Three cables enter a steel switch cabinet from below, each with an earth core of up to 6 mm² ending in a lug. Each core needs its own screw on one common piece, bonded to the cabinet floor, so that one can be undone without loosening the others.

Take the midpoint between two M5 studs as datum. The studs stand upright on the floor, 64 mm apart. A nut on each gives a seat 5.5 mm above the floor, and a second nut clamps from above. The terminal screws are M4 with a clamp plate, 9 mm along the line of the studs and 9.8 mm across it. They reach 6.2 mm below that plate and must not touch the floor.

There are 55 mm free each way along the line of the studs. Across it, a cable gland's nut comes within 13 mm on one side. Faults reach 3 kA until the house breaker opens. Indoors, 5 to 40 °C; 3,000 a year.

Three separate earth screws on two studs lead to a flat bar, 80 × 14 × 1.52 mm. It is stamped from C260 brass, which conducts, does not rust and is ductile enough to draw the threaded collars. Nickel plating keeps the contact faces from tarnishing.

The M4 threads are 16 mm apart, leaving 7 mm between clamp plates. Sheet of 1.52 mm holds only about two turns of M4, so each hole is drawn into a collar 1.4 mm deep: 2.92 / 0.7 = 4 turns.

The collars point down into the space under the bar and leave the top flat for the lugs. With no lug fitted, a screw ends 5.5 + 1.52 - 6.2 = 0.8 mm above the floor.

The stud holes are 6 mm, so each M5 stud may stand 0.5 mm off its place. The 14 mm width carries the whole clamp plate and stays 6 mm from the gland nut.

CAD program (FreeCAD, mm):

```python
"""Earth bar. One screw for the protective conductor of each cable"""

import FreeCAD as App
import Part
from FreeCAD import Vector

HEAVY = 1.52
PE_W = 14
PE_L = 80
PE_STUD = 32
PE_PITCH = 16
PE_STUDS, PE_TAPS = [(0, s * PE_STUD) for s in (-1, 1)], [(0, s * PE_PITCH) for s in (-1, 0, 1)]
STUD_HOLE = 6
COLLAR_H = 1.4  # extruded and tapped M4


def disc(d, z0, z1, at):
    """Round bosses or holes of diameter d from z0 up to z1."""
    return [Part.makeCylinder(d / 2, z1 - z0, Vector(x, y, z0)) for x, y in at]


def collars(sheet, at, t=HEAVY):
    """Tapped M4 collars under a sheet that lies on z = 0."""
    sheet = sheet.multiFuse(disc(4 + t, -COLLAR_H, 0, at)).removeSplitter()
    return sheet.cut(disc(4, -COLLAR_H, t, at))


part = Part.makeBox(PE_W, PE_L, HEAVY, Vector(-PE_W / 2, -PE_L / 2, 0))
part = part.makeFillet(2, [e for e in part.Edges if e.BoundBox.ZLength > HEAVY / 2])
part = part.cut(disc(STUD_HOLE, 0, HEAVY, PE_STUDS))
part = collars(part, PE_TAPS)

result = part
Part.show(result)
```
